- Holds a robot's cable bundle inside a steel strap clamp, so that the leads neither slide nor chafe.
- Clamp: 56 mm wide and 48 mm high inside, 36 mm long; its open side is closed by the flat face that it is screwed to.
- Bundle: round, about 38 mm, made of leads from 6 to 20 mm thick.
- Motion: the bundle bends just outside the clamp whenever the arm moves.
- Place: outside of the arm, dry, 5 to 40 °C.
- Three on each arm, 900 a year.

The leads differ in thickness, so a hard saddle would grip the thick ones and leave the thin ones loose. Rubber closes round all of them. EPDM suits a dry place in the open air of the hall.

The bush is a block of 56 x 51 mm. It fills the clamp's width but stands 3 mm higher than the 48 mm inside, and tightening the clamp squeezes it by that much. The 37 mm bore starts 1 mm under the bundle's size, so it already grips before the squeeze.

At its thinnest the rubber is (51 − 37) / 2 = 7 mm. The bush is 20 mm long in a clamp of 36, which keeps the steel edges away from its ends. The 5 mm corners clear the strap's inner bends.

The shape is the same all through, so it is cut by water jet from 20 mm sheet and needs no mould. A laser would char rubber this thick and leave a tapered bore.

A closed ring can't go round leads that already lie in the arm. So after the water jet the bush is slit with a knife over its whole 20 mm length, through the 7 mm wall in the middle of one 56 mm side. The slit faces the clamp's open side, where the leads come in, and the flat face then covers it. The knife takes no rubber away, so the program notes the slit's place and draws the ring whole.

The part in build123d (millimetres):

```python
"""Arm bush. The knife slit that lets the leads in is not drawn: it runs from the bore out through the middle of one 56 mm side, over the whole length."""

import math
from collections import namedtuple
from build123d import *

ROLL_TUBE_WAY = 42
TRUNNION_BORE = 44
SLEEVE_D = 54
BUSH_T, BUSH_SQUEEZE, BUSH_BORES = 20, 3, {"Base": 49, "Arm": 37, "Trunnion": 15}  # rubber round bundles of 50, 38 and 16
ROLL_BUSH_D = ROLL_TUBE_WAY + 2
Clamp = namedtuple("Clamp", "gap length wide high")  # gap: between its screws; wide, high: inside
ARM_CLAMP = Clamp(90, 110, SLEEVE_D + 2, SLEEVE_D - 6)
BASE_CLAMP = Clamp(100, 120, 66, 60)


def grid_of(w, h):
    return [(a * w / 2, b * h / 2) for a, b in ((1, 1), (-1, 1), (-1, -1), (1, -1))]


def belt(circles, grow=0):
    """The outline that runs anticlockwise round circles (u, v, r); a negative r is a hollow corner."""
    circles = [(Vector(u, v), r + grow) for u, v, r in circles]
    if len(circles) == 1:
        return Wire.make_circle(circles[0][1], Plane(circles[0][0]))
    runs, edges = [], []
    for (a, ra), (b, rb) in zip(circles, circles[1:] + circles[:1]):
        angle = math.atan2((b - a).Y, (b - a).X) - math.acos((ra - rb) / (b - a).length)
        out = Vector(math.cos(angle), math.sin(angle))
        runs.append((a + out * ra, b + out * rb))
    for (a, b), (c, _) in zip(runs, runs[1:] + runs[:1]):
        edges.append(Edge.make_line(a, b))
        if (c - b).length > 1e-6:
            edges.append(Edge.make_tangent_arc(b, b - a, c))
    return Wire(edges)


def oblong(w, h, r, u=0, v=0):
    """The circles of a rounded rectangle, a slot or a disc."""
    return list(dict.fromkeys((u + a, v + b, r) for a, b in grid_of(w - 2 * r, h - 2 * r)))


def rounds(points, d):
    return [[(u, v, d / 2)] for u, v in points]


BUSH_OUTLINES = {**{name: oblong(c.wide, c.high + BUSH_SQUEEZE, 5) for name, c in (("Base", BASE_CLAMP), ("Arm", ARM_CLAMP))},
                 "Trunnion": [(0, 0, (TRUNNION_BORE + BUSH_SQUEEZE) / 2)], "Roll": [(0, 0, ROLL_BUSH_D / 2)]}
outline = BUSH_OUTLINES['Arm']
thickness = BUSH_T
openings = rounds([(0, 0)], BUSH_BORES['Arm'])

with BuildPart() as sheet:
    with BuildSketch():
        add(Face(belt(outline)))
        for opening in openings:
            add(Face(belt(opening)), mode=Mode.SUBTRACT)
    extrude(amount=thickness)

result = sheet.part
```
